This is the floor of a spraying drone's box body. It joins four arms, the landing legs and the electronics. Positions are from its centre, x forward.

- Arm brackets on the four diagonals, outer faces at 224 mm. Each takes four M4 screws, at 181 and 211 mm out and 15 mm either side.
- Legs: M6 screws at (±58, ±138), with 18 mm washers.
- Four upright wall panels, 2 mm thick, centred 167 mm out. Each has 24 mm tabs at -100, 0 and 100 mm, 27.4 mm wide at the root.
- M3 posts at (±36, ±96) and (±112, ±62).
- Circuit board on M3 spacers at x = -84, 0, 48 and y = ±49.
- Pump lead leaves through a 12 mm bush at (-72, -157.5). Arm leads are tied down near (±20, ±108).
- Load: each arm's peak lift puts about 900 N in the plate's plane at its bracket.
- Splashes of pesticide; 400 a year.

Holes and slots are all the plate needs, so one routed sheet does it without a forming tool. Phenolic laminate is light, does not rust and insulates beneath the board.

I make it 2.5 mm thick. The 900 N from a bracket is shared by four M4 screws: 225 N each on 4 x 2.5 mm is 22.5 MPa of bearing pressure.

The outline is a 342 mm square, with its corners cut back to the brackets' outer faces so that nothing stands in the way of the arms. Outer corners are rounded to 5 mm.

The panel slots are 29 x 2.2 mm with round ends, as a router leaves them, and long enough to pass the widened tab roots. Screw holes are medium clearance: 4.5 mm for M4 and 3.4 mm for M3. The leg holes are 7 mm, to take up some error in a welded frame. Pairs of 6 x 2.2 mm slots hold the cable ties, so the leads need no separate clips.

The model, in build123d:

```python
"""Bottom plate."""

from build123d import *

CLEAR = {3: 3.4, 4: 4.5, 5: 5.5, 6: 6.6}  # ISO 273, medium
PLATE_T = 2.5
BODY_HALF = 171
PANEL_AT = 167
TAB_AT = (-100, 0, 100)
TAB_SLOT = (29, 2.2)
SIDE_POST, PACK_POST = (36, 96), (112, 62)
STANDOFFS = [(i * x, j * y) for x, y in (SIDE_POST, PACK_POST) for i, j in ((1, -1), (1, 1), (-1, 1), (-1, -1))]
ARM_TIE, TIE_SLOT, TIE_BRIDGE = (20, 108), (6, 2.2), 12
SPRAY_EXIT, SPRAY_EXIT_D = (-72, -157.5), 12
ARM_ANGLES = (-45, 45, 135, 225)
HINGE_R = 224
BRACKET_SCREWS = [(x, y) for x in (-43, -13) for y in (-15, 15)]
BOARD_SCREWS = [(x, y) for x in (-84, 0, 48) for y in (-49, 49)]
LEG_X = 58
LEG_Y = 138
LEG_HOLE = 7


def plate_sketch(corner, nose=None):
    """A body plate with its corners cut back to the hinge brackets, the panels' slots and the common holes."""
    with BuildSketch() as sketch:
        Rectangle(2 * BODY_HALF, 2 * BODY_HALF)
        Rectangle(2 * corner, 2 * corner, rotation=45, mode=Mode.INTERSECT)
        if nose:
            x, y = nose
            Polygon((BODY_HALF, -y - 14), (x, -y), (x, y), (BODY_HALF, y + 14), align=None)
        fillet(sketch.vertices(), 5)
        with PolarLocations(PANEL_AT, 4), Locations(*[(0, y) for y in TAB_AT]):
            SlotOverall(*TAB_SLOT, rotation=90, mode=Mode.SUBTRACT)
        with PolarLocations(HINGE_R, 4, ARM_ANGLES[0]), Locations(*BRACKET_SCREWS):
            Circle(CLEAR[4] / 2, mode=Mode.SUBTRACT)
        with Locations(*STANDOFFS):
            Circle(CLEAR[3] / 2, mode=Mode.SUBTRACT)
    return sketch.sketch


with BuildPart() as plate:
    extrude(plate_sketch(HINGE_R), PLATE_T)
    with BuildSketch():
        with GridLocations(2 * LEG_X, 2 * LEG_Y, 2, 2):
            Circle(LEG_HOLE / 2)
        with Locations(*BOARD_SCREWS):
            Circle(CLEAR[3] / 2)
        with Locations(SPRAY_EXIT):
            Circle(SPRAY_EXIT_D / 2)
        with GridLocations(2 * ARM_TIE[0], 2 * ARM_TIE[1], 2, 2), GridLocations(TIE_BRIDGE, 0, 2, 1):  # cable ties
            SlotOverall(*TIE_SLOT, rotation=90)
    extrude(amount=PLATE_T, mode=Mode.SUBTRACT)

result = plate.part
```
